- Opens and shuts the drain of a brew kettle by a quarter turn about a vertical axis.
- Datum: its own centre, on the horizontal flow axis.
- Two soft seats, one on each side along the flow, are dished to a 12 mm radius. They touch between 7.5 and 9.3 mm from the flow axis, each pressing with about 800 N.
- A stem drives it from above. Its flat tang is 2.9 mm thick and 9 mm wide, and ends 9.5 mm above the datum. When shut, the tang's width lies along the flow.
- For cleaning, the shut ball must slide off the tang along the flow.
- Torque: 2.1 N m, up to 3.2 on a tight valve.
- Passage when open: at least 14 mm.
- Coffee and wort, up to 100 °C, left overnight.
- Yearly need: 10,000.

The seats set the sphere at 24 mm; what is left to choose is how much to cut away. A 15 mm bore matches the seats' opening and beats the 14 mm asked.

The ends are cut flat to 18 mm over the bore. When open, the seats then still touch a ring from 7.9 to 9.3 mm from the axis.

The slot for the tang is 3 mm wide and runs right across, so the shut ball slides off. Its floor lies 9.2 mm above centre, with 0.3 mm under the tang and 1.7 mm of metal over the bore. When shut, the slot points at the seats, but it only begins 9.2 mm from the axis. The flat ends, which then face sideways, cut in a little sooner, at 9 mm. The ring from 7.5 to 9 mm stays whole and seals.

I use 316, because a pitted sphere leaks. Bore and sphere are turned in one chucking to keep them true to each other, then the ball is slotted, ground and polished.

The part in CadQuery (millimetres):

```python
"""Ball. Shut: the bore lies along x, the slot along y."""

import cadquery as cq

BORE = 15
BALL_D = 24
BALL_L = 18
SLOT_W = 3
SLOT_Z = 9.2

ball = (
    cq.Workplane("YZ")
    .sphere(BALL_D / 2)
    .intersect(cq.Workplane("XY").box(BALL_L, BALL_D + 1, BALL_D + 1))
)
bore = cq.Workplane("YZ").circle(BORE / 2).extrude(BALL_D / 2, both=True)
slot = (
    cq.Workplane("XY", origin=(0, 0, SLOT_Z))
    .box(SLOT_W, BALL_D, BALL_D, centered=(True, True, False))
)

result = ball.cut(bore).cut(slot)
```
